The outer face of a tracked robot's drive wheel needs a rim that keeps the belt from wandering outboard.

- The wheel's shaft ends in a 12 mm stub with one flat, 5 mm from the axis. There are 5.2 mm between the wheel's hub and a retaining washer 18 mm in diameter.
- The disc must turn with the shaft.
- The belt is acetal. Its outer surface runs 46.5 mm from the axis, and its edge rubs lightly on the disc.
- A black filler plate, 72 mm in diameter, backs the disc from behind.
- From the bank, an operator should see whether the wheel turns.
- Water, silt, knocks from stones.
- Quantity: 60 a year.

Acetal takes up little water and needs no coating that could rub off. On an acetal belt it is not the best partner: like on like wears faster than two different plastics, and may squeak when dry. It will do here, because the contact is light and the disc turns with the belt, so they slide on each other only where the belt runs on and off the wheel. A flat part at 60 a year is laser-cut from 5 mm sheet, which leaves 0.2 mm of end play under the washer, so the screw never squeezes the plastic. This holds only if the sheet is no thicker than 5.1 mm: extruded acetal sheet often runs some tenths over its nominal size, and must then be planed before it is cut.

At 100 mm diameter the rim stands 3.5 mm above the belt's outer surface and covers its whole edge. The bore is a D, 0.1 mm clear of stub and flat, so the shaft turns the disc without a key.

Eight pear-shaped slots, from 12.4 to 32.7 mm radius, show the black plate behind a grey disc, and so make the rotation visible. They stay inside the plate's 36 mm radius, so the plate supports the spokes when a stone hits them. Only the outer 14 mm of the disc stands free.

The model, in build123d:

```python
"""Sprocket disc."""

import math
from build123d import *

DISC_D, DISC_T, DISC_SLOTS, DISC_SLOT_IN, DISC_SLOT_OUT = 100, 5, 8, (15, 2.6), (27.5, 5.2)
DISC_FLAT = 5  # the flat that turns it with the shaft
STUB_D = 12


def polar(radius, degrees):
    return radius * math.cos(math.radians(degrees)), radius * math.sin(math.radians(degrees))


(near, small), (far, large) = DISC_SLOT_IN, DISC_SLOT_OUT
flank = 90 + math.degrees(math.asin((large - small) / (far - near)))
with BuildSketch() as slot:
    with BuildLine():
        outer = ThreePointArc(*[Vector(far, 0) + polar(large, a) for a in (-flank, 0, flank)])
        inner = ThreePointArc(*[Vector(near, 0) + polar(small, a) for a in (flank, 180, -flank)])
        Line(outer @ 1, inner @ 0)
        Line(inner @ 1, outer @ 0)
    make_face()
with BuildSketch() as bore:
    Circle(STUB_D / 2 + 0.1)
    with Locations((DISC_FLAT + 0.1, 0)):
        Rectangle(STUB_D, STUB_D, align=(Align.MIN, Align.CENTER), mode=Mode.SUBTRACT)
with BuildPart() as disc:
    with BuildSketch():
        Circle(DISC_D / 2)
        add(bore.sketch, mode=Mode.SUBTRACT)
        with PolarLocations(0, DISC_SLOTS):
            add(slot.sketch, mode=Mode.SUBTRACT)
    extrude(amount=DISC_T)

result = disc.part
```
